Four separate arms of a quadcopter are clamped between two flat plates. Their screws have play, so something between the plates must fix each arm's direction.

- Datum: the centre of the body, x forward, y sideways.
- Each arm is 5 mm thick and ends in a tongue 6.5 mm wide. The tongues lie between x = 21.5 and 28, ahead and behind, and reach in to y = 3.5 from both sides. Their shoulders begin at y = 13 to 14; the one nearer the centre slopes from (21.5, 14) to (13.5, 22.5), and likewise at the other three arms. All these corners are rounded to 1.5 mm.
- The arms slide in sideways, and come out the same way for repair.
- Four M3 screws at (±15.25, ±15.25) pass through the whole sandwich.
- A motor stands up to 109 mm from each tongue and may stand no more than 1.5 mm from its place. It puts up to 0.22 N m about the upright axis into its arm.
- Light and non-conducting; 2,000 a year.

The piece fills the space between the arms, so it is 5 mm thick like them, and its four sockets open sideways. It is routed from phenolic laminate, which is light, insulates and can be cut to a close outline.

Each socket is 6.54 mm wide for a 6.5 mm tongue. The flanks meet over at least 6.3 mm, so 0.04 mm of play lets a motor 109 mm away move by about 0.7 mm to either side. The flanks are held within 0.02 mm for this; the rest of the outline isn't critical. The tongue's end has 0.2 mm of room and its shoulders have at least 0.1, so the arm's screw holes line up before it stops.

If a torque of 0.22 N m presses on half of each flank, the two forces act 3.15 mm apart: 70 N each on 3.15 x 5 mm, or 4.4 MPa, which the laminate bears easily. A 35 x 16 mm window between the screws removes mass and leaves 4 mm of wall before the sockets.

The model, in build123d:

```python
"""Arm key, with its underside on z = 0. The centre of the body lies at x = 22, y = 0."""

from build123d import *

ARM_T = 5
M3_HOLE = 3.3
PLATE_R = 1.5
STACK_X, STACK_PITCH = 22, 30.5


def pairs(points):
    """Each point, and its twin on the right side."""
    return [(x, side * y) for x, y in points for side in (1, -1)]


def square(x, pitch):
    return pairs([(x + pitch / 2, pitch / 2), (x - pitch / 2, pitch / 2)])


STACK_SCREWS = square(STACK_X, STACK_PITCH)
TONGUE_IN, TONGUE_OUT, TONGUE_END, TONGUE_ROOT, TONGUE_PLAY, KEY_END = 21.5, 28, 3.5, 14, 0.04, 33.5
SOCKET_IN, SOCKET_OUT, SOCKET_FLOOR = TONGUE_IN - TONGUE_PLAY / 2, TONGUE_OUT + TONGUE_PLAY / 2, TONGUE_END - 0.2
KEY_QUARTER = [(KEY_END, TONGUE_ROOT - 1.2), (SOCKET_OUT, TONGUE_ROOT - 1.2), (SOCKET_OUT, SOCKET_FLOOR), (SOCKET_IN, SOCKET_FLOOR), (SOCKET_IN, TONGUE_ROOT - 0.1), (15.4, 20.3), (11, 19), (9, 11)]
STACK_WINDOW, WINDOW_R = [(STACK_X + x, 8) for x in (17.5, -17.5)], 4  # the plate above the key has the same window


def whole(half):
    """A symmetric outline from its left half."""
    return half + [(x, -y) for x, y in reversed(half) if y]


def shape(points, radius=0):
    """A face through the points, with its corners rounded."""
    if sum(a[0] * b[1] - a[1] * b[0] for a, b in zip(points, points[1:] + points[:1])) < 0:
        points = points[::-1]
    face = Face(Wire.make_polygon(points))
    return face.fillet_2d(radius, face.vertices()) if radius else face


def sunk(points, z):
    """Locations of holes that open at the height z."""
    return Locations(*[(x, y, z) for x, y in points])


half = [(STACK_X + x, y) for x, y in KEY_QUARTER] + [(STACK_X - x, y) for x, y in KEY_QUARTER[::-1]]
with BuildPart() as part:
    extrude(shape(whole(half), PLATE_R), ARM_T)
    extrude(shape(whole(STACK_WINDOW), WINDOW_R), ARM_T, mode=Mode.SUBTRACT)
    with sunk(STACK_SCREWS, ARM_T):
        Hole(M3_HOLE / 2)

result = part.part
```
